I need one bearing housing that serves both ends of the 8 mm ball screw in a wafer pre-aligner's slide. Measure from the screw's axis and from the face toward the carriage.

- Wall: its face is 12 mm beside the axis, with 4.5 mm through holes 20 mm above and below it, 6 mm behind the face.
- Bearings, 6 x 15 x 5 mm, inner rings 8.9 mm outside. Driven end: a pair starting 2.6 mm behind the face, clamped by a flat retainer with M3 screws 12 mm above and below the axis, even if the pair is 0.5 mm narrow. Other end: one bearing starting at 3.6 mm, free to slide.
- Two urethane bumpers, 8 mm across, 4 mm high, M3 studs: 21.5 mm above and below the axis, 17 mm from the wall. The carriage lands solid 1.5 mm after touching them.

Peak thrust is 1,340 N. Two a unit, 600 a year.

One block can serve both ends if its bearing seat is long enough for a pair and plain enough for a single bearing to slide in. I mill it from 6061 plate, 24 x 12 x 56 mm, and anodise it. Seat and foot are cut in one clamping, so the screw runs parallel to the wall.

The 15 mm seat is 9.4 mm deep. The pair stands 0.6 mm out of it, and still 0.1 mm if narrow, so the retainer always clamps the rings. The 2.6 mm lip has a 12 mm bore: it backs the outer ring and clears the inner one.

Each bumper sits in a recess 10.5 mm wide and 2.5 mm deep. That holds 216 mm³ against the bumper's 201, so the rubber has room when the carriage lands.

Peak thrust at the bumpers tips the 12 mm foot about its edge: 1,340 x 17 / 6 / 2 = 1,900 N a screw, hence M4 threads 10 mm deep.

The part in OpenSCAD (millimetres):

```openscad
// Screw block. Bearing housing at either end of the ball screw. Origin on the axis, on the face toward the carriage.

$fn = 96;
eps = 0.01;

// rotations that point the z axis left, to the rear and to the front
LEFT = [0, -90, 0];
REAR = [-90, 0, 0];
FRONT = [90, 0, 0];
SIDES = [1, -1];

PITCH_M4 = 0.7;
BEARING_696 = [6, 8.9, 15, 5];  // bore, inner ring, outside, width
BUMPER_H = 4;
BUMPER_AT = [for (s = SIDES) [-5, s * 21.5]];
BUMPER_SEAT = 10.5;
OVERRUN = 1.5;  // the bumpers stand so far out of their seats; then the carriage lands on the screw block itself
BLOCK_W = 24;
BLOCK_T = 12;
BLOCK_H = 56;
BLOCK_PITCH = 40;
BLOCK_PASSAGE = 12;
BEARING_NIP = 0.6;  // the fixed pair stands so far out of its seat, so that the retainer clamps it even if it is 0.5 narrow
BLOCK_LIP = BLOCK_T + BEARING_NIP - 2 * BEARING_696[3];
RETAINER_SCREWS = [for (s = SIDES) [0, s * 12]];

// Through holes, or flat-bottomed ones.
module bore(at, along, d, depth) {
    translate(at) rotate(along)
        translate([0, 0, -eps]) cylinder(d = d, h = depth + eps);
}

// Blind holes that end in the drill's point.
module drill(at, along, d, depth) {
    translate(at) rotate(along)
        rotate_extrude()
            polygon([[0, -eps], [d / 2, -eps], [d / 2, depth], [0, depth + 0.3 * d]]);
}

// Blind tapped holes: the core hole runs three pitches past the thread.
module tap(at, along, d, pitch, depth) {
    drill(at, along, d - pitch, depth + 3 * pitch);
    bore(at, along, d, depth);
}

difference() {
    translate([-BLOCK_W / 2, 0, -BLOCK_H / 2]) cube([BLOCK_W, BLOCK_T, BLOCK_H]);

    bore([0, 0, 0], REAR, BLOCK_PASSAGE, BLOCK_T + eps);
    bore([0, BLOCK_T, 0], FRONT, BEARING_696[2], BLOCK_T - BLOCK_LIP);
    for (p = concat(RETAINER_SCREWS, BUMPER_AT))
        bore([p[0], 0, p[1]], REAR, 3, BLOCK_T + eps);
    for (p = BUMPER_AT)
        bore([p[0], 0, p[1]], REAR, BUMPER_SEAT, BUMPER_H - OVERRUN);
    for (s = SIDES)
        tap([BLOCK_W / 2, BLOCK_T / 2, s * BLOCK_PITCH / 2], LEFT, 4, PITCH_M4, 10);
}
```
